Each shoulder of a submersible's round steel hull carries a plastic ballast tank of 22 litres. Two small supports hold each tank from below.

What the support has to meet:
- Hull: sphere of 500 mm outside radius; the support is permanently joined to it.
- Tank: its threaded inserts rest on a plane 122.5 mm above the sphere's centre, which dips 13° toward the bow. The axis is the line through the sphere's centre, square to that plane. A support carries two M8 inserts, 44 mm apart, both 533 mm out from the axis along the middle line of the support. The screws come from below.
- Load: when the craft is craned out with the tank still full, tank and water weigh about 29 kg. With a dynamic factor of 2 and two supports, that makes 285 N on each. Afloat with the tank blown, the load is upward and smaller.
- Sea water and spray.

The yearly need is eight.

The smallest answer is a flat tongue that stands out from the hull, so I cut it from 8 mm S355 plate, weld it on and paint it.

It is 82 mm wide and reaches 552 mm from the axis, which leaves 19 mm of plate beyond each screw. The outer corners have a radius of 16 so that they don't catch lines. The two holes are 9 mm, which leaves M8 a play of 0.5 mm all round. That is too little for a formed plastic tank on two welded supports 500 mm apart, so the holes for the tank's inserts must be marked off from the supports once these are welded on.

The root is an arc of 486.7 mm radius. That is the sphere's own size at the tongue's lower face. At the upper face the sphere is 2 mm smaller, and the gap lets the weld run in.

From hull to screws is 46 mm. The bending stress at the root is 285 × 46 / (82 × 8² / 6) = 15 MPa. The plate is thicker than that load needs, but thinner plate would pull out of shape when welded to the heavy hull.

CAD program (CadQuery, mm):

```python
"""Tank lug, drawn upside down: z = 0 is its upper face, 122.5 above the sphere's centre, and z points down. x runs out from the axis."""

import math
import cadquery as cq


def chord(radius, offset):
    """Half the chord that lies so far from a circle's centre."""
    return math.sqrt(radius**2 - offset**2)


SIDES = (1, -1)  # of the support's middle line
CLEAR = {3: 3.4, 4: 4.5, 5: 5.5, 6: 6.6, 8: 9, 10: 11}
HULL_R = 500
HULL_WALL = 12
HULL_IN = HULL_R - HULL_WALL
TANK_FLOOR = 124  # from the sphere's centre
TANK_SCREW_R = 533
TANK_SCREW_SPREAD = 22
TANK_SCREWS = [(TANK_SCREW_R, side * TANK_SCREW_SPREAD) for side in SIDES]
LUG_T = 8
NUT_FLANGE = 1.5

half = TANK_SCREW_SPREAD + 19
inner = HULL_IN - 20
outer = TANK_SCREW_R + 19

hull = cq.Workplane("XY").circle(chord(HULL_R, TANK_FLOOR - NUT_FLANGE - LUG_T)).extrude(LUG_T)

result = (
    cq.Workplane("XY", origin=(inner, 0, 0))
    .box(outer - inner, 2 * half, LUG_T, centered=(False, True, False))
    .edges("|Z and >X")
    .fillet(16)
    .cut(hull)
    .faces(">Z")
    .workplane(origin=(0, 0, LUG_T))
    .pushPoints(TANK_SCREWS)
    .hole(CLEAR[8])
)
```
